- Leads about 5 W from the power transistors of a motor's drive board to the motor's aluminium housing, past a brake.
- Datum: the flat metal face behind the motor, and the motor's axis.
- The brake is 66 mm across and 12 mm high, centred on that face.
- The board lies 18 mm above the face and is 83 mm across. Its hot strip is 32 mm long and lies 23.5 to 30.5 mm from the axis. Seen from the board with the strip at the top, it reaches 17 mm to the right of the threads' middle and 15 mm to the left, where a pillar that carries the board starts at 16.25 mm.
- A soft pad, 5 W/mK, fills the gap to the board: 1.5 mm free, 1.2 mm in place.
- Two M2.5 threads, 15 mm apart on a line 36.2 mm from the axis, can be reached through the face. Screw heads must stay 3 mm from the board.
- Three in each robot, 2400 a year.

Heat has to climb over the brake's edge, so the section is a leg with a shelf. The leg is 5 mm thick and starts 33.5 mm from the axis, 0.5 mm clear of the brake. The shelf passes 0.5 mm above it and ends at 16.8 mm, which leaves the pad its 1.2 mm.

The bridge is 32 mm long, like the hot strip. Over a path of about 22 mm, aluminium at 200 W/mK gives 0.022 / (200 × 0.00016) = 0.7 K/W, and the 2 mm neck where leg and shelf meet adds about 0.1. The pad adds 0.0012 / (5 × 0.000224) = 1.1 K/W. At 5 W the strip runs some 10 K above the housing, and thicker metal would gain little.

The section is the same all along, so I have it extruded in 6063 and saw it to length. Two 2.9 mm holes run down the leg. Counterbores 2 mm deep sink the screw heads until they stay 3 mm from the board.

The model, in FreeCAD:

```python
"""Heat bridge. The origin lies where the motor's axis meets the face behind the motor. Z runs along that axis into the motor, so heights over the face count toward -Z; Y points from the axis to the leg."""

import FreeCAD as App
import Part
from FreeCAD import Vector

CLEAR = {2.5: 2.9, 3: 3.4, 4: 4.5, 6: 6.6, 8: 9}

BRAKE_WIDTH = 12
PILLAR = 18
HEAT_LEG, HEAT_SHELF, HEAT_ENDS, HEAT_SPOTS = 14.5, (23.5, 30.5), (-17, 15), [(-7.5, 36.2), (7.5, 36.2)]
GAP_PAD = 1.2
HEAT_BRIDGE = [(33.5, 0), (38.5, 0), (38.5, HEAT_LEG), (33, HEAT_LEG), *((y, PILLAR - GAP_PAD) for y in HEAT_SHELF[::-1]), (HEAT_SHELF[0], BRAKE_WIDTH + 0.5), (33.5, BRAKE_WIDTH + 0.5)]
HEAT_HEAD = (5, 2)  # a counterbore's diameter and depth; the sunk heads stay 3 mm from the board

points = [Vector(HEAT_ENDS[0], y, -h) for y, h in HEAT_BRIDGE]
profile = Part.Face(Part.makePolygon(points + points[:1]))
bridge = profile.extrude(Vector(HEAT_ENDS[1] - HEAT_ENDS[0], 0, 0))

drillings = []
for x, y in HEAT_SPOTS:
    drillings.append(Part.makeCylinder(CLEAR[2.5] / 2, HEAT_LEG + 0.4, Vector(x, y, -HEAT_LEG - 0.2)))
    drillings.append(Part.makeCylinder(HEAT_HEAD[0] / 2, HEAT_HEAD[1] + 3, Vector(x, y, -HEAT_LEG - 3)))

result = bridge.cut(drillings).removeSplitter()
Part.show(result)
```
